We need a piece that finishes each end of an observation plane's foam pod and carries a clear dome. Measure from the foam's shoulder, outward along the pod's axis.

- The pod is 100 mm across. Beyond the shoulder a foam spigot, 96.6 across with an 89 bore, runs 14 mm.
- The dome's flat flange, 91 across, lies at 26 mm.
- A retaining ring slips over from outside. It is 96.7 inside, opening to 97, and reaches back to 16.3 mm.
- Two 2.2 mm tapping screws hold the ring, opposite each other at 20 mm. Their tips reach in to a radius of 44.
- Camera mounts 79 mm across must pass through.

Air load on the dome is about 2 N at 25 m/s; add knocks from landing on grass. It may stand at most 1 mm proud of the pod. Two per plane, 6,000 a year.

The part must turn soft foam into a hard, round seat with screw threads. At 6,000 a year that is a moulded ABS ring.

- A skirt with a wall of about 1.4 mm slides over the spigot, with 0.1 to 0.3 mm round it for glue. An inner shelf at 14 mm stops on the spigot's end, so the depth sets itself.
- Outside, the skirt continues the pod's 50 mm radius up to a step at 16 mm. Beyond it a lip of 48.2 mm radius takes the ring.
- The end turns inward to a flat face at 26 mm for the dome's flange, and leaves an 81 mm opening for the 79 mm mounts.
- A 1.5 mm wall is too thin for a thread. Two bosses behind it make nearly 5 mm for the tapping screws, with 1.7 mm pilot holes.

Every inner step narrows toward the outer end, so the core draws out through the skirt. The pilot holes are drilled in a jig, which saves side cores.

CAD program (CadQuery, mm):

```python
"""Collar."""

import math

import cadquery as cq

GLUE = 0.1  # bond line
DRAFT = 1  # degrees, on the bosses; the other walls slope by the profile's own points
POD_R = 50
SPIGOT_R, SPIGOT_L = 48.3, 14
COLLAR_STEP, COLLAR_L, COLLAR_LIP_R, COLLAR_BORE_R, COLLAR_WALL = 16, 26, 48.2, 40.5, 1.5
RING_SCREW_Z = 20
drilled = True

lip, wall = COLLAR_LIP_R, COLLAR_WALL
collar = (
    cq.Workplane("XZ")
    .polyline([
        (POD_R, 0), (POD_R - 0.2, COLLAR_STEP), (lip, COLLAR_STEP), (lip - 0.15, COLLAR_L - 0.6),
        (lip - 0.75, COLLAR_L), (COLLAR_BORE_R, COLLAR_L), (COLLAR_BORE_R, COLLAR_L - wall),
        (lip - wall - 0.15, COLLAR_L - wall), (lip - wall, SPIGOT_L), (SPIGOT_R + GLUE, SPIGOT_L),
        (SPIGOT_R + GLUE + 0.2, 0),
    ])
    .close()
    .revolve(360, (0, 0, 0), (0, 1, 0))
)

# bosses for the ring's screws
draw_in = 2 * 8 * math.tan(math.radians(DRAFT))
boss = (
    cq.Workplane("XY", origin=(lip - 3, 0, COLLAR_L - wall - 8))
    .rect(4 - draw_in, 4.4 - draw_in)
    .workplane(offset=8)
    .rect(4, 4.4)
    .loft()
)
collar = collar.union(boss).union(boss.rotate((0, 0, 0), (0, 0, 1), 180))

if drilled:
    collar = collar.cut(
        cq.Workplane("YZ", origin=(0, 0, RING_SCREW_Z)).circle(0.85).extrude(POD_R, both=True)
    )

result = collar
```
